This nut clamps a 19 mm PFA service tube, flared over a sleeve, to a plastic port that carries water at 0.5 MPa, in acid fumes and without metal. Heights are from the top of a gauge ring, 35.5 mm across, on the port: two opposite tabs on the ring stand 0.6 mm high and 1.8 mm wide between radii of 16.7 and 17.6 mm, the port is 30 mm in diameter from there up, with a moulded M30 × 2 thread from 33 to 52 mm, and the sleeve's tip is a 30° cone from 22 mm across at 54 mm to 16.8 mm at 58.5 mm. The tube's wall, stretched to 1.2 to 1.5 mm, must be fully pinched when the nut meets the tabs, which should then click; a collar of 38 mm bore has to pass over the nut, it is turned by hand and spanner, and the yearly need is 2,000.

Fumes and the ban on metal point to PFA. A long, hollow, ribbed shape would waste most of a bar, so it is moulded, with a core that unscrews from the thread.

The nut is 60 mm long. Its seat lies 1.05 mm outside the sleeve's cone when the rim touches the tabs, which squeezes even the 1.2 mm wall. The 19.6 mm bore clears the tube.

A plain skirt 36 mm long reaches down to the ring. Only the next 16 mm is threaded, and seven turns engage when tight.

Twelve notches in the rim, 2.6 mm wide and 0.8 mm deep, take the 0.6 mm tabs and click every 30°. Twelve ribs give grip to the hand and a ribbed spanner. They reach 37 mm across, so the collar still passes.

CAD program (CadQuery, mm):

```python
"""Union nut, drawn from its rim at z = 0, which is 0.6 mm above the gauge ring's top when it touches the tabs.

SEAT_Z, BULGE_Z and NUT_STOP_Z are measured along the port from a point 124 mm below the ring's top.
"""

from math import radians, sin, tan
import cadquery as cq

DRAFT_ANGLE = 0.6
DRAFT = tan(radians(DRAFT_ANGLE))
PORT_THREAD = 30
SEAT_Z = 119
SERVICE_OD = 19
BULGE_D = 22
TIP_ANGLE = radians(30)
BULGE_Z = 178
PINCH = 1.05
RING_D = 35.5
RING_H = 5
TAB_H = 0.6
NUT_D, NUT_L, NUT_ROUND = RING_D, 60, 5
NUT_BORE, NUT_SEAT_D, NUT_FILLET = SERVICE_OD + 0.6, 22.6, 2
SKIRT_BORE, SKIRT_L = 30.4, 36  # a plain skirt, which leaves seven turns of thread engaged
RIM_H, NOTCH_R, NOTCH_W, NOTCH_H = 1.5, 16.3, 2.6, 0.8  # the gauge ring's tabs click into the rim's notches
RIBS, RIB_D, RIB_W, RIB_L = 12, 37, 2, 42  # grip for the hand and the fitting's ribbed spanner
NUT_STOP_Z = SEAT_Z + RING_H
SEAM = 0.3


def tip_cone_z(r, gap=0):
    """Where the cone of the sleeve's tip, or a cone that gap outside it, has the radius r; measured as BULGE_Z is."""
    return BULGE_Z + (BULGE_D / 2 - r) / tan(TIP_ANGLE) + gap / sin(TIP_ANGLE)


def nut_seat(d):
    """A point of the union nut's conical seat: its radius, and its height over the nut's rim."""
    return d / 2, tip_cone_z(d / 2, PINCH) - NUT_STOP_Z - TAB_H


def nut_room():
    """Skirt, thread and conical seat of the union nut"""
    port, skirt, (_, end), (_, top) = PORT_THREAD / 2, SKIRT_BORE / 2, nut_seat(NUT_SEAT_D), nut_seat(NUT_BORE)
    return (
        cq.Workplane("XZ")
        .moveTo(0, 0)
        .lineTo(skirt + SKIRT_L * DRAFT, 0)
        .lineTo(skirt, SKIRT_L)
        .lineTo(port, SKIRT_L)
        .lineTo(port, end - NUT_FILLET)
        .tangentArcPoint((-NUT_FILLET, NUT_FILLET))
        .lineTo(*nut_seat(NUT_SEAT_D))
        .lineTo(*nut_seat(NUT_BORE))
        .lineTo(0, top)
        .close()
        .revolve(360, (0, 0, 0), (0, 1, 0))
    )


room, top = nut_room(), NUT_D / 2 - (NUT_L - RIM_H) * DRAFT
nut = (
    cq.Workplane("XZ")
    .polyline([(NUT_BORE / 2, 0), (NUT_D / 2, 0), (NUT_D / 2, RIM_H), (top, NUT_L),
               (NUT_BORE / 2 + SEAM, NUT_L), nut_seat(NUT_BORE)])
    .close()
    .revolve(360, (0, 0, 0), (0, 1, 0))
    .faces(">Z")
    .edges(cq.selectors.RadiusNthSelector(-1))
    .fillet(NUT_ROUND)
)

rib_depth = (RIB_D - PORT_THREAD) / 2
rib = (
    cq.Workplane("XY")
    .placeSketch(cq.Sketch().rect(rib_depth, RIB_W).vertices().fillet(RIB_W / 3))
    .extrude(RIB_L, taper=DRAFT_ANGLE)
    .val()
)
ribs = (
    cq.Workplane("XY", origin=(0, 0, RIM_H))
    .polarArray((RIB_D - rib_depth) / 2, 0, 360, RIBS)
    .eachpoint(lambda loc: rib.moved(loc), True)
) if False else (
    cq.Workplane("XY", origin=(0, 0, RIM_H))
    .polarArray(RIB_D / 2 - rib_depth / 2, 0, 360, RIBS)
    .eachpoint(lambda loc: rib.moved(loc), True)
)
notches = (
    cq.Workplane("XY")
    .polarArray(NOTCH_R + NOTCH_W / 2, 0, 360, RIBS)
    .rect(NOTCH_W, NOTCH_W)
    .extrude(NOTCH_H)
)

result = nut.union(ribs).cut(notches).cut(room)
```
